A wheel bracket of a small robot hangs from the underside of a frame rail as an upright plate. Side loads on the wheel try to fold it at the top, and this stiffener, two to a bracket, holds the corner.

- Datum: the corner between the bracket's outer face and the rail's underside, which are square to each other.
- The rail is a 40 mm square tube with a 2 mm wall. Its flat underside runs 27 mm outward from the corner.
- A gearbox below leaves 57 mm of height.
- The bracket's own weld, with a leg of about 3 mm, runs through the corner.
- The worst moment at the corner is 135 N m, shared by two stiffeners.
- Bracket and rail are mild steel and are coated together.
- Needed: 4,000 a year.

A flat triangle does this job, so it is laser-cut from 3 mm S235 sheet and tumbled. It reaches 25 mm out, which brings the load close to the rail's outer wall instead of leaving it in the middle of the thin underside. It runs 40 mm down the bracket, which leaves 17 mm to the gearbox.

If two gussets took the whole moment, each would carry 67.5 N m. The middle of the rail edge is 14.5 mm from the bracket, so the force is 4.7 kN. On 21 × 3.04 mm of edge that is 73 MPa if the load is even. But it grows with the distance from the corner, so the outer end sees more: 3 × 67,500 × 25 / ((25³ − 4³) × 3.04) = 107 MPa, still under half of the 235 MPa at which S235 yields.

The inner corner is cut off by 4 mm, so that the bracket's weld runs through without a stop. The two tips end in 4 mm flats, because a sharp point would burn away under the torch.

CAD program (CadQuery, mm):

```python
"""Gusset."""

import cadquery as cq

THICK = 3.04
GUSSET = (25, 40, 4)


def gusset():
    """Carries a bracket's moment to the rail's outer wall; the corner at the origin clears the bracket's weld."""
    reach, high, nose = GUSSET
    return (
        cq.Workplane("XY")
        .polyline([(nose, 0), (reach, 0), (reach, -nose), (nose, -high), (0, -high), (0, -nose)])
        .close()
        .extrude(THICK)
    )


result = gusset()
```
